One plate is the backbone of a walking robot's thigh. Two servos stand on its inner face, end to end, with their shafts 80 mm apart at hip and knee. Two plates per robot, twenty a year.

Along the plate, from either shaft:
- On the axis, the servo's rear boss, 5.9 mm across, reaches 3.6 mm past the plate's inner face. From outside, a 5.95 mm bearing spacer has to meet it in line.
- 14 mm outward, a fixed post with a tab 14 × 6 mm, 6 mm long.
- 34 mm toward the other shaft, a removable post on one M2.5 screw. Posts are 20 mm wide.

Room: the shin's arm passes 7 mm outside the inner face. A cross member turns round the knee at a radius of 24 mm.

Load: up to 2.35 N m of sideways bending from the hip roll servo, and 1.1 N m in the plane of the leg.

Boss and spacer must share one line, so each axis gets a single 6 mm hole, reamed through in a jig. At 6 mm the sheet gives the boss 3.6 mm and the spacer 2.4 mm, and the shin's arm still passes 1 mm away. Clear acrylic, cut by laser, keeps the servos in view.

The plate is 120 × 26 mm. Its ends run about 3 mm past the fixed posts' slots, so those slots are closed all round and the cement holds on every side. With corners of 6 mm radius, the end sweeps 21.7 mm round the knee, inside the 24 mm.

Sideways bending rules. At a reamed hole 20 mm of width remain: 2,350 / (20 × 6² / 6) = 20 MPa, well under half of what cast acrylic bears, even with no help from the servos.

Two 2.7 mm holes take the removable posts' screws. There are no windows.

CAD program (FreeCAD, mm):

```python
"""Thigh plate. Its ends run on past the posts, to close their slots.
Origin on one shaft's axis, halfway through the sheet, so that the inner face lies 3 mm off; x runs toward the other shaft."""

import FreeCAD as App
import Part
from FreeCAD import Vector

THIGH = 80
THICK = 6
GAP = 0.1
WEB = 3
MOUTH = 0.3
M2_5_CLEAR = 2.7
SERVO_MID = 10                   # the body's middle from the shaft
FLANGE_PITCH = 48
POST_TAB = 14
POST_X = (SERVO_MID - FLANGE_PITCH / 2, SERVO_MID + FLANGE_PITCH / 2)
NEAR_END = POST_X[0] - THICK / 2 - WEB
PILOT_D = 6                      # reamed H7 through the plate; the servo's pivot boss and the spacer meet in it
LIMB_W = 26


def span(x0, x1, y0, y1):
    """A block between two corners, as thick as the sheet."""
    return Part.makeBox(x1 - x0, y1 - y0, THICK, Vector(x0, y0, -THICK / 2))


def slots(shape, centres, width, height):
    """Slots for tabs of that size."""
    w, h = width / 2 + GAP, height / 2 + GAP
    return shape.cut([span(x - w, x + w, y - h, y + h) for x, y in centres])


def post_slots(shape, xs, y=0):
    return slots(shape, [(x, y) for x in xs], THICK, POST_TAB)


def holes(shape, centres, d):
    return shape.cut([Part.makeCylinder(d / 2, THICK, Vector(x, y, -THICK / 2)) for x, y in centres])


def chamfered_holes(shape, centres, d):
    """Pilot holes, with a lead-in on both faces."""
    shape = holes(shape, centres, d)
    rims = [e for e in shape.Edges
            if isinstance(e.Curve, Part.Circle) and abs(e.Curve.Radius - d / 2) < 1e-6]
    return shape.makeChamfer(MOUTH, rims)


LIMB_AXES = [(0, 0), (THIGH, 0)]
POST_HOLES = [(POST_X[1], 0), (THIGH - POST_X[1], 0)]

plate = span(NEAR_END, THIGH - NEAR_END, -LIMB_W / 2, LIMB_W / 2)
corners = [e for e in plate.Edges if abs(e.BoundBox.ZLength - THICK) < 1e-3]
plate = plate.makeFillet(THICK, corners)
plate = post_slots(plate, [POST_X[0], THIGH - POST_X[0]])
plate = chamfered_holes(plate, LIMB_AXES, PILOT_D)
plate = holes(plate, POST_HOLES, M2_5_CLEAR)

result = plate
Part.show(result)
```
